We need the plate that carries a 132 kg painting robot on its hanging frame. Datum: the robot's first axis, on the plate's front face.

- Behind it stand two upright steel tubes, 220 mm square with 16 mm outer corners, centred 328 mm to either side. They end 228 mm below the axis and run 810 mm up.
- In front sits the robot's foot, 300 mm square. Four M16 bolts at ±130 / ±130 mm reach 20 mm past its back. Two 12 mm pins, 18 mm deep in the plate, stand at 102 below / 139 to the right and 102 above / 139 to the left, seen from the front.
- A removable rest bar takes two M16 screws 197 mm below the axis, 135 mm to either side.

Load: 800 N m tipping the robot off the wall, three times that in an emergency stop. Paint booth air. 300 a year. Stay within 438 mm to either side.

The plate must bridge the 436 mm gap between the tubes and hold four bolts and two pins in register. I cut it by laser from S235, which welds to the tubes, then tap the M16 holes and ream the pin holes.

It is 20 mm thick, so the bolts thread through its full depth and need no nuts behind. In an emergency stop each upper bolt pulls 3 × 800 / (2 × 0.26) = 4.6 kN. The weld holds the plate against this pull, at worst only along the plate's outer edge, 310 − 130 = 180 mm from the bolt. A strip only 100 mm wide then sees 4,600 × 180 / (100 × 20² / 6) = 124 MPa, little more than half the yield of 225 MPa.

The width of 620 mm lays 92 mm on each tube, 76 of it past the rounded corner. The height of 736 mm, from 508 above the axis to 228 below, gives a long weld on both tubes and ends flush with them. The two rest-bar holes are tapped M16 as well, so one tap does all six.

CAD program (FreeCAD, mm):

```python
"""Wall plate.

The origin is on the robot's first axis, at the plate's back; the front face is z = 20.
x points down, y to the right as seen from the front, and z toward the robot.
"""

import FreeCAD as App
import Part
from FreeCAD import Vector


def grid(xs, ys):
    return [(x, y) for x in xs for y in ys]


PLATE_T, PLATE_W, PLATE_TOP, PLATE_END = 20, 620, -508, 228
REST_HOLES = grid((197,), (-135, 135))  # tapped, for a bar that the robot rests on while it is bolted up
FOOT_BOLTS = grid((-130, 130), (-130, 130))
FOOT_BOLT_D = 16
FOOT_PINS = [(102, 139), (-102, -139)]
FOOT_PIN_D = 12


def span(x0, x1, y0, y1, r, thickness):
    """A plate with rounded corners."""
    box = Part.makeBox(x1 - x0, y1 - y0, thickness, Vector(x0, y0, 0))
    corners = [e for e in box.Edges if abs(e.tangentAt(e.FirstParameter).z) > 0.99]
    return box.makeFillet(r, corners)


def flat(plate, thickness, *holes):
    """A piece cut from sheet; holes are (diameter, places)."""
    drills = [
        Part.makeCylinder(d / 2, thickness + 2, Vector(x, y, -1))
        for d, spots in holes
        for x, y in spots
    ]
    return plate.cut(drills)


plate = span(PLATE_TOP, PLATE_END, -PLATE_W / 2, PLATE_W / 2, 4, PLATE_T)
result = flat(plate, PLATE_T, (FOOT_BOLT_D, FOOT_BOLTS + REST_HOLES), (FOOT_PIN_D, FOOT_PINS))
Part.show(result)
```
